We need the beam that ties two rotor arms to a drone's frame. There's one at each end of the frame and I want a single part for both, so 200 a year.

Datum: the beam's centre; x outward from the frame, y along the beam, z up. It lies between two decks 40 mm apart. At y ±140 an arm knuckle enters it with a spigot 35.2 mm square and 40 mm long. Vertical M5 bolts pass at (13, ±130) and (-13, ±110). The spigots also take M4 screws from the inner side at y ±132, z ±10.

Cables run through along x at mid-height: 22 mm grommets at y ±58, an 11 mm one at y 0. A nose plate bolts to the outer face with M4 at y ±25, nuts inside the beam. At the rear, one M4 mast bolt comes from above at (-4, 122).

Each rotor lifts 150 N at (301, ±483).

The spigot and the deck spacing point to standard square tube: 40 mm outside with a 2 mm wall leaves 36 mm, so the spigot has 0.4 mm a side for gap-filling epoxy. I use 6061-T6, sawn to 280 mm, drilled in a jig and anodised.

At the inner M5 bolts the moment is 150 N x 0.373 m = 56 N m. With the holes taken off, the section modulus is about 3,270 mm³, which gives 17 MPa. Twist adds 150 N x 0.301 m / (2 x 1,444 mm² x 2 mm) = 8 MPa of shear. The 22 mm cable holes lie at mid-height of the side walls, where bending stress is lowest.

The nuts for the nose plate sit inside the tube, so the inner wall has 13 mm openings opposite them for a socket. Every beam gets the nose and mast holes, so one part fits both ends.

The part in FreeCAD (millimetres):

```python
"""Cross beam."""

import FreeCAD as App
import Part
from FreeCAD import Vector

CLEAR = {3: 3.4, 4: 4.5, 5: 5.5, 6: 6.6}  # clearance holes
BOX_H, BOX_WALL = 40, 2
BEAM_END = 140
KNUCKLE_BOLTS = ((13, -10), (-13, -30))  # from the middle of the beam's end
KNUCKLE_SCREW_Y, KNUCKLE_SCREW_Z = -8, 10
BEAM_WAY_Y, BEAM_WAY_D, BEAM_PORT_D = 58, 22, 11  # cable ways
SPANNER_D = 13
NOSE_BOLT_Y = 25
MAST_BOLT = (-4, -18)  # into the knuckle, from the middle of the beam's end
SIGNS = (1, -1)
X, Z = Vector(1, 0, 0), Vector(0, 0, 1)


def four(x, y):
    return [(sx * x, sy * y) for sx in SIGNS for sy in SIGNS]


def drill(shape, points, way, d, depth):
    """Flat-bottomed holes that start at each point and run along way."""
    return shape.cut([Part.makeCylinder(d / 2, depth, p, way) for p in points])


def cross_drill(shape, points, way, d, length):
    """Holes along way with their middle at each point."""
    return drill(shape, [p - way * (length / 2) for p in points], way, d, length)


BEAM_HOLES = [(0, BEAM_PORT_D), *((s * y, d) for y, d in ((NOSE_BOLT_Y, CLEAR[4]), (BEAM_WAY_Y, BEAM_WAY_D)) for s in SIGNS)]

inner = BOX_H - 2 * BOX_WALL
beam = Part.makeBox(BOX_H, 2 * BEAM_END, BOX_H, Vector(-BOX_H / 2, -BEAM_END, -BOX_H / 2))
beam = beam.cut(Part.makeBox(inner, 2 * BEAM_END, inner, Vector(-inner / 2, -BEAM_END, -inner / 2)))
beam = cross_drill(beam, [Vector(dx, s * (BEAM_END + dy), 0) for dx, dy in KNUCKLE_BOLTS for s in SIGNS], Z, CLEAR[5], BOX_H)
for y, d in BEAM_HOLES:
    beam = cross_drill(beam, [Vector(0, y, 0)], X, d, BOX_H)
beam = drill(beam, [Vector(-BOX_H / 2, s * NOSE_BOLT_Y, 0) for s in SIGNS], X, SPANNER_D, BOX_WALL)
beam = drill(beam, [Vector(-BOX_H / 2, y, z) for y, z in four(BEAM_END + KNUCKLE_SCREW_Y, KNUCKLE_SCREW_Z)], X, CLEAR[4], BOX_WALL)
beam = drill(beam, [Vector(MAST_BOLT[0], BEAM_END + MAST_BOLT[1], BOX_H / 2)], -Z, CLEAR[4], BOX_WALL)

result = beam
Part.show(result)
```
